A robot finger's last segment has rubber on its gripping side and needs a hard cover on its back, like a nail. Under it lies a tension screw that is reset in service.

Datum: the segment's hinge axis, with z toward the tip and the back at +y.
- The metal core is 12.4 mm wide and ends at z = 22. Near the hinge it has a shoulder 15.2 mm wide, from y = 1.2 to 4.3 and z = 4.35 to 5.5. It offers two flat steps with M1.6 threads: y = 4.6 at z = 11.5, and y = 2.7 at z = 19.8. The second is cut away for x < −1.15, to reach the tension screw.
- The tension screw's head, 3.5 mm across, lies at x = −2.5, y = 2.6, just beyond z = 13.
- The rubber's rim is at y = 1, 19.2 mm across at z = 8, and rounds off to a nose at z = 26.
- Hinge parts turn within a 6 mm radius of the axis.
- Expect knocks from the front and top. Nothing may snag on cloth.
- Dry rooms, 1,200 a year.

Snagging and the rubber's outline set the form: a dome that follows the pad's rim with a 0.1 mm gap and falls toward the nose. It is moulded in PC-ABS with a 1.05 mm wall. The crown stands at y = 7.7, well above the tension screw.

The sides taper away toward the tip, so it is fixed from the back. Two bosses hang from the roof and stand on the core's steps, which carries a knock straight into metal. They are 4.4 mm across at the foot and widen upward, so they draw from the mould. Each leaves 1.7 mm of plastic under and around a countersunk M1.6 × 4 screw, and 2.3 mm of the screw goes into the core. On the tension screw's side the front boss overhangs its step by 1 mm; the rest of its foot bears. The heads lie about 1.1 and 1.6 mm below the surface, in 3.3 mm recesses, where cloth can't catch. Two screws out, and the tension screw is bare.

At the hinge end the sides are cut to a 6.05 mm radius, just outside the turning parts.

The model, in build123d:

```python
"""Fingertip shell."""

import math
from types import SimpleNamespace as Sizes
from build123d import *

CAPS = {"mcp": Sizes(d=18.5, thread=2.5, holes=4, circle=11.5), "pip": Sizes(d=12.8, thread=2, holes=3, circle=8.4),
        "dip": Sizes(d=11.6, thread=2, holes=2, circle=7.6)}
SHELL_SCREW = Sizes(d=1.6, length=4, head=3, clear=1.8)  # ISO 7046 M1.6
SHELL_WALL = 1.05
SEAM_GAP = 0.1
SHUT_DRAFT = 3  # of the skins' ends, notches and tabs, where the halves of their moulds shut on each other
FINGER_TIP = Sizes(length=26, half=9.6, pad=9.4, screws=(11.5, 19.8))
TIP = Sizes(start=4.4, widest=8, seam=1, nail=6.7, front=-4.2, steps=(4.6, 2.7), boss=4.4, recess=3.3, grip=1.7, slot=9.9)
X = Vector(1, 0, 0)
Y = Vector(0, 1, 0)
CUT = Mode.SUBTRACT
FAR = 40
FROM_BASE = (Align.CENTER, Align.CENTER, Align.MIN)
sin, cos, tan = (lambda a: math.sin(math.radians(a))), (lambda a: math.cos(math.radians(a))), (lambda a: math.tan(math.radians(a)))


def outline(*corners):
    """A polygon through corners (u, v) or (u, v, radius)."""
    area = sum(a[0] * b[1] - a[1] * b[0] for a, b in zip(corners, corners[1:] + corners[:1]))
    with BuildSketch() as sketch:
        Polygon(*[c[:2] for c in (corners if area > 0 else corners[::-1])], align=None)
        for u, v, r in (c for c in corners if len(c) > 2):
            fillet(sketch.vertices().sort_by_distance((u, v, 0))[0], r)
    return sketch.sketch


def slab(u0, u1, v0, v1, r=0):
    return outline(*[(u, v, r) if r else (u, v) for u, v in ((u0, v0), (u1, v0), (u1, v1), (u0, v1))])


def disc(r, u=0, v=0):
    with BuildSketch() as sketch:
        with Locations((u, v)):
            Circle(r)
    return sketch.sketch


def along_x(sketch, x0, x1, mode=Mode.ADD):
    """Extrudes a sketch in (y, z)."""
    return extrude(Plane.YZ.offset(x0) * sketch, x1 - x0, dir=X, mode=mode)


def hole(at, way, d, depth, lead=0, mode=CUT):
    """A hole from a point on a face; lead is the chamfer of its mouth."""
    with Locations(Plane(at, z_dir=way)):
        Cylinder(d / 2, depth, align=FROM_BASE, mode=mode)
        if lead:
            Cone(d / 2 + lead, d / 2, lead, align=FROM_BASE, mode=mode)


def drafted(y, z0, z1, way=1):
    """From the side, a band from z0 to z1 at y, which widens along way by the shut-offs' draft."""
    lean = FAR * tan(SHUT_DRAFT)
    return outline((y, z0), (y + way * FAR, z0 - lean), (y + way * FAR, z1 + lean), (y, z1))


def cap_room(joint, z, way):
    """From the side, the notch in a skin for a hinge's cap; it opens along way in y."""
    r = CAPS[joint].d / 2 + 0.25
    return disc(r, 0, z) + drafted(0, z - r, z + r, way)


def skin(outer, hollow):
    with BuildPart() as part:
        add(outer)
        add(hollow, mode=CUT)
    return part.part


def tip_dome(k, way, wall=0):
    """A fingertip's pad (way -1) or nail (way 1), lofted through half sections that reach a little past the seam."""
    base, full, sections = TIP.seam - way * (0.5 + wall), 2.5 if way < 0 else 3.8, []
    rows = [(z, 1, 0) for z in (TIP.start - 3 - wall, (TIP.start + TIP.widest - 3) / 2)]
    rows += [(TIP.widest + (k.length - wall - TIP.widest) * sin(a), cos(a), sin(a)) for a in range(0, 88, 12)]
    for z, shrink, run in rows:
        half = (k.half - wall) * shrink ** 0.58
        high = abs(TIP.seam - base) + (k.pad * shrink ** 0.75 if way < 0 else (TIP.nail * (1 - 0.2 * run) - wall) * shrink ** 0.55)
        rim = [(half * math.copysign(abs(cos(a)) ** (2 / full), cos(a)) * (1 - 0.04 * sin(a) ** (2 / full)), base + way * high * abs(sin(a)) ** (2 / full), z)
               for a in (0, 5, 16, 33, 55, 76, 90, 104, 125, 147, 164, 175, 180)]
        rim[-1] = (-half, base, z)
        sections.append(Wire([Edge.make_spline([Vector(p) for p in rim], parameters=list(range(len(rim)))), Edge.make_line(rim[-1], rim[0])]))
    return Solid.make_loft(sections)


def tip_rim(way):
    """From the side, all that lies beyond the rim of a fingertip's pad (way -1) or nail (way 1)."""
    beyond = (TIP.seam, FAR) if way < 0 else (-FAR, TIP.seam + SEAM_GAP)
    return slab(*beyond, -FAR, 2 * FAR) + cap_room("dip", 0, -way)


def tip_shell_bodies(k):
    with BuildPart() as outer:
        add(tip_dome(k, 1))
        along_x(outline((FAR, TIP.start + 2), (-FAR, TIP.start - 2.5), (-FAR, -FAR), (FAR, -FAR)), -FAR, FAR, CUT)
        for z, y in zip(k.screws, TIP.steps):
            hole((0, y + TIP.grip, z), Y, TIP.recess, 5)
            hole((0, y + TIP.grip, z), -Y, SHELL_SCREW.clear, TIP.grip, (SHELL_SCREW.head - SHELL_SCREW.clear) / 2)
    with BuildPart() as hollow:
        add(tip_dome(k, 1, SHELL_WALL))
        for z, y in zip(k.screws, TIP.steps):
            with Locations(Plane((0, y, z), z_dir=Y)):
                Cone(TIP.boss / 2, TIP.boss / 2 + 0.5, 5, align=FROM_BASE, mode=CUT)
        along_x(tip_rim(1), -FAR, FAR)
    return outer.part, hollow.part


result = skin(*tip_shell_bodies(FINGER_TIP))
```
